This case is the swinging arm of a cleaning robot's right wheel, and houses its gears. 300,000 a year.

Datum: the pivot axis and the face toward the tyre; x to the axle, y outboard.

- Motor on the pivot, inboard: can 24.4 mm, nose 6.4 mm, two M3 screws at 8.5 mm above and below.
- Chassis bearing round it: bore 27.9 mm, y = -11 to -8.4.
- Gear pins of 2 mm at x = 15 and 33.9; axle at x = 52.8, in a bush of 7 × 4 mm centred at y = -4.5.
- Gear tip radii there: 12.4, 15.5 and 15.2 mm. The train needs 10.1 mm of width; a lid closes it outboard.
- Second bearing: a 7 mm bush on the lid, on the pivot axis, turns in the chassis at y = 14.1 to 16.3.
- Spring: 13 N at y = 7, 28 mm from the pivot, 92.5° up from x.
- A switch lever is pressed at 23.5 mm and 122.5°, on its tip near y = -1.5.
- Upper stop: a roof 17.2 mm above the pivot, with the axle 2.5° below level.
- Lower stop: 30.5° further down, where the horn meets the end of its slot in this roof.

The tyre, centred at y = -10, carries up to 30 N.

Motor, pivot, gears and axle must keep their distances, so one ABS moulding holds them all. It is a tray, open outboard, with a 1.6 mm floor and walls of 1.6 to 1.8 mm. Its inside radius of 16 mm clears the largest gear by 0.6 mm.

The motor sits in a sleeve on the inboard side. The sleeve's end, 27.6 mm across, is the journal, so the arm swings about the motor's own axis.

A boss of 11 mm reaches 6.5 mm inboard with the axle's bush. That leaves only 5.5 mm of overhang to the tyre's middle. Shorter bosses stiffen the pins' seats.

Four lugs at the rim take the lid's 2.2 mm screws. The upper lug near the axle also meets the roof as the stop.

A horn, 3 mm thick, rises through the roof to the spring, and its edge is the lower stop. Its boss of 6 mm carries 13 N at 4 mm, or 52 N mm, which is 2.5 MPa. A 3 mm peg beside it presses the switch. Everything draws along y, so the tool needs no slides.

The model, in FreeCAD:

```python
"""Right arm case."""

import FreeCAD as App
import Part
from FreeCAD import Vector
import math

THIN_COVE = 0.8
DRAFT = 0.6
LEAN = math.tan(math.radians(DRAFT))
RELIEF = 0.5                                    # room for a gate's vestige
SIDES = (-1, 1)                                 # below, above the arm's middle line
PILOT, CLEAR, BOSS = 2.3, 3.2, 6.2              # for 2.9 thread-forming screws
SMALL_PILOT = 1.75
PINION = (0.5, 12, 0.3)
FIRST_WHEEL, FIRST_PINION = (0.5, 48, -0.3), (0.6, 13, 0.25)
SECOND_WHEEL, SECOND_PINION = (0.6, 50, -0.25), (0.7, 12, 0.3)
AXLE_GEAR = (0.7, 42, -0.3)
GEAR_ROOM = 10.1
PIN_D = 2
SHAFT_D, BUSH_D, BUSH_L, BUSH_SEAT = 4, 7, 4, 6.945
PIN_SEAT = PIN_D - 0.03


def centres(a, b):
    return a[0] * (a[1] + b[1]) / 2


def polar(r, angle, about=(0, 0)):
    return about[0] + r * math.cos(math.radians(angle)), about[1] + r * math.sin(math.radians(angle))


STAGE_1 = centres(PINION, FIRST_WHEEL)
STAGE_2 = STAGE_1 + centres(FIRST_PINION, SECOND_WHEEL)
ARM_L = STAGE_2 + centres(SECOND_PINION, AXLE_GEAR)
ARM_Y = 119
ARM_TILT = 2.5
ARM_R = 17.9
ARM_FLOOR = 1.6
ARM_W = ARM_FLOOR + GEAR_ROOM
ARM_SCREWS, ARM_LUG_R = ((23, 14.8), (43.4, 16)), 3.1
SLEEVE_R, JOURNAL_R, JOURNAL_Y = 14.5, 13.8, (107.8, 110.8)
HORN_L = 28
HORN_HALF = 5
SPRING_Y = 126
WHEEL_MOTOR, WHEEL_MOTOR_SCREW = (24.4, 30.8, 2, 6.4), 8.5               # 370 size: can, length, shaft, pilot
TRIP_R, TRIP_LEAD, TRIP_D, TRIP_Y = 23.5, 30, 3, 113.5      # a peg ahead of the horn presses its lever over the arm's last 6 degrees


def both(points):
    return [(x, side * z) for side in SIDES for x, z in points]


def outline(circles, y=0.0, grow=0.0):
    """A wire at y that wraps the circles (x, z, r), given anticlockwise, and is moved outward by grow."""
    ways = [math.atan2(b[1] - a[1], b[0] - a[0]) - math.acos((a[2] - b[2]) / math.dist(a[:2], b[:2])) for a, b in zip(circles, circles[1:] + circles[:1])]
    arcs = []
    for k, (x, z, r) in enumerate(circles):
        turn = (ways[k] - ways[k - 1]) % math.tau
        spots = [polar(r + grow, math.degrees(ways[k - 1] + turn * part), (x, z)) for part in (0, 0.5, 1)]
        arcs.append([Vector(px, y, pz) for px, pz in spots])
    edges = []
    for arc, following in zip(arcs, arcs[1:] + arcs[:1]):
        edges.append(Part.Arc(*arc).toShape())
        edges.append(Part.LineSegment(arc[2], following[0]).toShape())
    return Part.Wire(edges)


def block_y(circles, y0, y1, grow=0.0, draft=DRAFT):
    """A drafted extrusion: the outline at y0, narrowing toward y1."""
    narrowing = abs(y1 - y0) * math.tan(math.radians(draft))
    return Part.makeLoft([outline(circles, y0, grow), outline(circles, y1, grow - narrowing)], True, True)


def peg_y(at, d, y0, y1, draft=DRAFT, turn=0):
    """A drafted boss or core pin: d across at y0, narrowing toward y1, with its seam turned about its axis."""
    base, way, h = Vector(at[0], y0, at[1]), Vector(0, math.copysign(1, y1 - y0), 0), abs(y1 - y0)
    if not draft:
        return Part.makeCylinder(d / 2, h, base, way)
    solid = Part.makeCone(d / 2, d / 2 - h * math.tan(math.radians(draft)), h, base, way)
    return solid.rotated(base, Vector(0, 1, 0), turn) if turn else solid


def pilot_y(at, d, mouth, floor):
    """A drafted screw pilot, d across at half its depth."""
    return peg_y(at, d + abs(floor - mouth) * LEAN, mouth, floor)


def edges_at(shape, y):
    """The edges that lie round a level face at y."""
    return [e for e in shape.Edges if abs(e.CenterOfMass.y - y) < 0.01]


def tip_r(gear):
    return gear[0] * (gear[1] / 2 + 1 + gear[2])


WEB_GATE, RACE_W = (0, 4.5), 2.6                # the gears that run on pins are gated on their webs, off the hubs' running faces


def gate_race_y(at, face, way):
    """A shallow ring in the wall that a gear's gate faces, which clears its vestige"""
    d, floor = 2 * WEB_GATE[1], face + way * RELIEF
    return peg_y(at, d + RACE_W, face, floor, 0).cut(peg_y(at, d - RACE_W, face, floor, 0))


ARM = [(-0.5, -8, 6), (STAGE_2, 0, ARM_R), (ARM_L, 0, ARM_R), (STAGE_2, 0, ARM_R), (-0.5, 8, 6)]
HORN_AT, TRIP_AT = polar(HORN_L, 90 + ARM_TILT), polar(TRIP_R, 90 + ARM_TILT + TRIP_LEAD)

journal = [y - ARM_Y for y in JOURNAL_Y]
case = block_y(ARM, 0, ARM_W)
case = case.cut(block_y(ARM, ARM_FLOOR, ARM_W, grow=-1.85, draft=-DRAFT))
case = case.makeFillet(THIN_COVE, edges_at(case, ARM_FLOOR))

# screw lugs, their seams within the arm's wall
wheel_room = peg_y((STAGE_2, 0), 2 * tip_r(SECOND_WHEEL) + 0.8, ARM_FLOOR, ARM_W, -DRAFT)
lugs = [peg_y(at, 2 * ARM_LUG_R - 0.02, 0, ARM_W, turn=90 - math.copysign(25, at[1])).cut(wheel_room) for at in both(ARM_SCREWS)]
case = case.fuse(lugs).removeSplitter()

case = case.fuse([
    peg_y((0, 0), 2 * SLEEVE_R, 0, ARM_FLOOR, 1),
    peg_y((0, 0), 2 * SLEEVE_R, 0, journal[1], 1),
    peg_y((0, 0), 2 * JOURNAL_R + 0.05, journal[1], journal[0], 1),
]).removeSplitter()
case = case.fuse([peg_y((x, 0), 5, 0, -2.2, turn=90) for x in (STAGE_1, STAGE_2)]).removeSplitter()
case = case.fuse(peg_y((ARM_L, 0), BUSH_D + 4, 0, -6.5)).removeSplitter()

# the horn for the spring, with the peg that trips the switch
horn = block_y([(*polar(10, 90 + ARM_TILT), HORN_HALF), (*HORN_AT, HORN_HALF), (*TRIP_AT, TRIP_D / 2 + 1)], 0, 3)
horn = horn.fuse(peg_y(TRIP_AT, TRIP_D, 0, TRIP_Y - ARM_Y))
horn = horn.cut(block_y(ARM, ARM_FLOOR, ARM_W, grow=-1, draft=0))
case = case.fuse(horn).removeSplitter()

seat = SPRING_Y - ARM_Y
case = case.fuse([peg_y(HORN_AT, BOSS - 0.2, 2, seat - 0.8), peg_y(HORN_AT, 4.5, 2, seat + 0.8)]).removeSplitter()

can = peg_y((0, 0), WHEEL_MOTOR[0] + 0.2, 0, journal[0], -1)
can = can.makeFillet(THIN_COVE, edges_at(can, 0))
case = case.cut([
    can,
    peg_y((0, 0), WHEEL_MOTOR[3] + 0.2, -1, 3, 0),
    *(peg_y((0, way * WHEEL_MOTOR_SCREW), CLEAR, -1, 3, 0) for way in SIDES),
    *(peg_y((x, 0), PIN_SEAT, -0.8, 3, 0) for x in (STAGE_1, STAGE_2)),
    *(pilot_y(at, SMALL_PILOT, ARM_W, 2.2) for at in both(ARM_SCREWS)),
    pilot_y((ARM_L, 0), BUSH_SEAT, -6.5, BUSH_L - 6.5),
    peg_y((ARM_L, 0), SHAFT_D + 0.95, -7, 3),
    pilot_y(HORN_AT, PILOT, seat + 1, -1),
    gate_race_y((STAGE_1, 0), ARM_FLOOR, -1),
]).removeSplitter()

result = case
Part.show(result)
```
